Last pinion of a servo's gear train. It turns freely on a fixed, ground 2 mm pin and drives the output wheel: 42 teeth, module 0.4, 20°, shift −0.45, 10.8 mm away, reduction 3.5. Heights are from the servo's underside.

The output wheel's teeth lie from 30.7 to 35.0. A 2.3 mm thick wheel, from 35.4 to 37.7, must be fixed on the pinion's upper end and drives it with up to 1.1 N·m. The pinion rests on another gear's end face at 30.4; a fixed bush face at 38.1 limits it above, with 0.2 mm of float. On the other side a cup 9.6 mm across turns 9.1 mm away.

Stall puts 414 N on the teeth, in either direction. Play on the pin shows up at the servo's horn, so keep it small. Greased; 20,000 a year.

With 414 N on a 4.3 mm face the tooth root takes about 770 MPa. The pinion is turned from 16MnCr5, reamed, hobbed and case-hardened, which gives a hard flank over a tough core.

A ratio of 3.5 gives 12 teeth. A shift of +0.45 keeps them clear of undercut, which starts below 0.30. Between the 4.16 mm root and the 2.03 mm bore there is 1.07 mm of rim.

Over the top 2.5 mm the teeth are turned down to 5.0 mm. The wheel has a matching toothed hole and is pressed on there, so flanks take the 1.1 N·m and no key is needed.

Each end finishes in a smooth 3 mm collar, so no tooth rubs on a thrust face. The bore has 0.03 mm of play and is held to ±0.01 mm.

CAD program (build123d, mm):

```python
"""Third pinion, drawn upside down: z = 0 is its upper end, 37.9 above the servo's underside, and z runs down from there."""

from collections import namedtuple
from math import acos, cos, radians, sin, tan
from build123d import *

PRESSURE_ANGLE = 20
Gear = namedtuple("Gear", "module teeth shift topping thinner", defaults=(0, 0.02))
PINION_3 = Gear(0.4, 12, 0.45, 0.05)


def tip_d(gear):
    return gear.module * (gear.teeth + 2 + 2 * (gear.shift - gear.topping))


def root_d(gear):
    return gear.module * (gear.teeth - 2.5 + 2 * gear.shift)


def spigot_d(pinion):
    """A pinion's teeth are turned down to this where its wheel sits on them."""
    return round(root_d(pinion) + 2.2 * pinion.module, 1)


PINION_1_Z = (27.3, 30.4)
PINION_3_Z, WHEEL_3_Z = (PINION_1_Z[1], 37.9), (35.4, 37.7)
COLLAR_D, COLLAR_H = 3, 0.15  # the smooth thrust face at each end of a steel pinion
CENTRE_PIN = (2, 15)
RUNNING_PLAY = 0.03
EDGE = 0.15  # chamfer of small turned pieces


def span(heights):
    return heights[1] - heights[0]


def teeth(gear, outside=None):
    """Involute teeth, the first on +X; outside cuts them short."""
    count, pitch_r = gear.teeth, gear.module * gear.teeth / 2
    base_r, root_r, tip_r = pitch_r * cos(radians(PRESSURE_ANGLE)), root_d(gear) / 2, (outside or tip_d(gear)) / 2
    thickness = gear.module * (radians(90) + 2 * gear.shift * tan(radians(PRESSURE_ANGLE))) - gear.thinner

    def involute(r):
        pressure = acos(min(base_r / r, 1))
        return tan(pressure) - pressure

    def point(r, side, tooth=0):
        turn = radians(360 * tooth / count) + side * (thickness / (2 * pitch_r) + involute(pitch_r) - involute(r))
        return r * cos(turn), r * sin(turn)

    foot_r = max(base_r, root_r)
    with BuildLine() as tooth:
        for side in (-1, 1):
            Spline(*[point(foot_r + (tip_r - foot_r) * k / 4, side) for k in range(5)])
            if foot_r > root_r:
                Line(point(root_r, side), point(foot_r, side))
        ThreePointArc(point(tip_r, -1), point(tip_r, 0), point(tip_r, 1))
        ThreePointArc(point(root_r, 1), point(root_r, 0, 0.5), point(root_r, -1, 1))
    with BuildSketch() as outline:
        add(Face(Wire([edge.rotate(Axis.Z, 360 * k / count) for k in range(count) for edge in tooth.edges()])))
    return outline.sketch


def turned(*corners):
    """Half the section of a round piece, from (diameter, z) corners."""
    with BuildSketch(Plane.XZ) as section:
        with BuildLine():
            Polyline(*[(d / 2, z) for d, z in corners], close=True)
        make_face()
    return section.sketch


SPIGOT_3 = PINION_3_Z[1] - WHEEL_3_Z[0]
CENTRE_BORE = CENTRE_PIN[0] + RUNNING_PLAY
gear = PINION_3
heights = PINION_3_Z
bore = CENTRE_BORE
spigot = SPIGOT_3

length, step, clear = span(heights), spigot_d(gear), 2 * tip_d(gear)
with BuildPart() as piece:
    extrude(teeth(gear), length)
    if spigot:
        revolve(turned((COLLAR_D, 0), (COLLAR_D, COLLAR_H), (step - EDGE, COLLAR_H), (step, COLLAR_H + EDGE), (step, spigot), (clear, spigot), (clear, 0)), Axis.Z, mode=Mode.SUBTRACT)
        revolve(turned((COLLAR_D, length), (COLLAR_D, length - COLLAR_H), (clear, length - COLLAR_H), (clear, length)), Axis.Z, mode=Mode.SUBTRACT)
    revolve(turned((0, 0), (bore + EDGE, 0), (bore, EDGE / 2), (bore, length - EDGE / 2), (bore + EDGE, length), (0, length)), Axis.Z, mode=Mode.SUBTRACT)

result = piece.part
```
